Where the power lead enters a servo motor, this cover shuts out water and stops a pull on the lead. It sits on a flat, 31 mm from the housing's rear edge to the cover's front. From that front, M2.5 threads lie 11 mm either side of the middle at 7 and 23.5, and wires drop through an 11 x 4.5 slot at 25.5. The threads run through the wall into the motor, and thread locker on the screws seals them. A 1.5 mm rubber sheet below works when squeezed to 1.2. The lead is 6.5 mm thick, runs out forwards 5.4 above the flat, and wears an arched rubber bush, 9.4 wide and to be squeezed 0.3 all round the arch, and, 2.0 behind the front, a metal flange 13.2 wide, 8.5 high and 0.8 thick. There is 20 mm of height, the metal reaches about 100 °C, live wires lie inside, and 50,000 are needed yearly.

Live wires and heat ask for a flame-retardant plastic, so I mould it in PA6-GF30 V0 with 1.8 mm walls. It measures 27.4 x 31 x 12.3 mm, of which the feet are 1.2.

Everything is shaped to leave a plain two-plate mould. The notch for the bush is an arch open at the rim, and the screw notches are open to the sides, so nothing needs a slide. The screw heads sit 5.3 mm above the rim, which lets M2.5 x 10 screws reach 3.5 mm into the metal.

Round each screw a foot stands 1.2 mm below the rim. It meets the metal and stops the squeeze there, with the screw driven to 0.15 N m. That pulls about 300 N, or 34 MPa on the foot's 8.8 mm². The 0.36 N m that a steel M2.5 screw can take would put about 80 MPa on it, too much for this plastic at 100 °C.

For the lead, two ribs stand 3.15 mm behind the front. The flange is shut in between them and the wall with 0.55 to spare at the rim. A pull lands on the wall and a push on the ribs.

The part in CadQuery (millimetres):

```python
"""Power box. z = 0 is its rim, 1.2 above the motor's flat; y = 0 is its front, and the lead leaves toward -y."""

import math
import cadquery as cq

MOULD_DRAFT = 1
BOX_H = 11.1
BOX_CHAMFER = 5
BOX_R = 1
BOX_GRIP = 5.3
BOX_NOTCH = 5.4
BOX_WALL, BOX_HOLE, BOX_FOOT, BOX_LAND, BOX_BOSS, MOULD_R = 1.8, 2.8, 4.6, 6.8, 7.8, 0.5
GASKET_SET = 1.2
LEAD_H = 4.2
BUSH_WALL = 1.15
BUSH_GRIP = BOX_WALL + 0.2
FERRULE_T = 0.6
ANCHOR_T = 0.8
ANCHOR_PLAY = 0.35
ANCHOR_RIB = 1.1
POWER_BOX = dict(w=27.4, l=31, front=57, screw_x=11, screw_ys=(7, 23.5), lead=6.5)


def tan(angle):
    return math.tan(math.radians(angle))


def box_screws(box):
    """Where the screws of an outlet box stand: (x, distance behind the motor's mounting face, which lies 57 before the box's front)."""
    return [(side * box["screw_x"], box["front"] + y) for y in box["screw_ys"] for side in (-1, 1)]


def gable(w, height, slope, length):
    """A prism along y whose top edges are chamfered."""
    return (
        cq.Workplane("XZ", origin=(0, -1, 0))
        .polyline([(-w / 2 - 1, -1), (w / 2 + 1, -1), (w / 2 + 1, height - slope - 1), (w / 2 - slope, height),
                   (slope - w / 2, height), (-w / 2 - 1, height - slope - 1)])
        .close()
        .extrude(-(length + 2))
    )


def arch(lead, depth):
    """The notch of a cable bush in the box's front wall."""
    r = lead / 2 + BUSH_WALL
    foot = r + LEAD_H * tan(3)
    return (
        cq.Workplane("XZ")
        .moveTo(-foot, 0)
        .lineTo(foot, 0)
        .lineTo(r, LEAD_H)
        .threePointArc((0, LEAD_H + r), (-r, LEAD_H))
        .close()
        .extrude(-depth)
    )


def box_room(w, l, screw_x, screw_ys, lead, **_):
    """The inside of an outlet box."""
    outline = cq.Sketch().rect(w - 2 * BOX_WALL, l - 2 * BOX_WALL).vertices().fillet(0.8)
    room = (
        cq.Workplane("XY", origin=(0, l / 2, 0))
        .placeSketch(outline)
        .extrude(BOX_H - BOX_WALL, taper=MOULD_DRAFT)
        .intersect(gable(w - 2 * BOX_WALL, BOX_H - BOX_WALL, BOX_CHAMFER - 0.6 * BOX_WALL, l))
        .edges()
        .filter(lambda e: min(e.startPoint().z, e.endPoint().z) > 1)
        .fillet(MOULD_R)
    )
    # A slim boss under each screw, and a wall round its notch above
    for foot, width in ((0, BOX_LAND), (BOX_GRIP - BOX_WALL, BOX_BOSS)):
        room = room.cut(
            cq.Workplane("XY", origin=(0, 0, foot))
            .pushPoints([(side * (screw_x + width / 2), y) for y in screw_ys for side in (-1, 1)])
            .slot2D(2 * width, width)
            .extrude(BOX_H, taper=-MOULD_DRAFT)
        )
    # Two ribs shut the ferrule's flange in behind the front wall
    ribs = (
        cq.Workplane("XY")
        .pushPoints([(side * (lead / 2 + 2 * FERRULE_T + w / 2), BUSH_GRIP + ANCHOR_T + ANCHOR_PLAY + ANCHOR_RIB / 2) for side in (-1, 1)])
        .slot2D(w, ANCHOR_RIB)
        .extrude(BOX_H, taper=-MOULD_DRAFT)
    )
    return room.cut(ribs)


def box_skin(w, l, screw_x, screw_ys, **_):
    """The solid outside of an outlet box, with its screw notches open to the sides."""
    notches = (
        cq.Workplane("XY", origin=(0, 0, BOX_GRIP))
        .pushPoints([(side * (screw_x + BOX_NOTCH / 2), y) for y in screw_ys for side in (-1, 1)])
        .slot2D(2 * BOX_NOTCH, BOX_NOTCH)
        .extrude(BOX_H, taper=-MOULD_DRAFT)
    )
    return (
        cq.Workplane("XY", origin=(0, l / 2, 0))
        .placeSketch(cq.Sketch().rect(w, l).vertices().fillet(BOX_R))
        .extrude(BOX_H, taper=MOULD_DRAFT)
        .intersect(gable(w, BOX_H, BOX_CHAMFER, l))
        .cut(notches)
    )


box = POWER_BOX
screws = [(x, z - box["front"]) for x, z in box_screws(box)]

# A foot round each screw stands on the metal and sets the gasket's squeeze
feet = (
    cq.Workplane("XY", origin=(0, 0, -GASKET_SET))
    .pushPoints(screws)
    .circle(BOX_FOOT / 2 - GASKET_SET * tan(2))
    .extrude(GASKET_SET, taper=-2)
)
length = BOX_GRIP + GASKET_SET
holes = (
    cq.Workplane("XY", origin=(0, 0, -GASKET_SET))
    .pushPoints(screws)
    .circle(BOX_HOLE / 2 + length * tan(MOULD_DRAFT))
    .extrude(length, taper=MOULD_DRAFT)
)

result = (
    box_skin(**box)
    .cut(box_room(**box))
    .cut(arch(box["lead"], BOX_WALL + 0.5))
    .union(feet)
    .cut(holes)
)
```
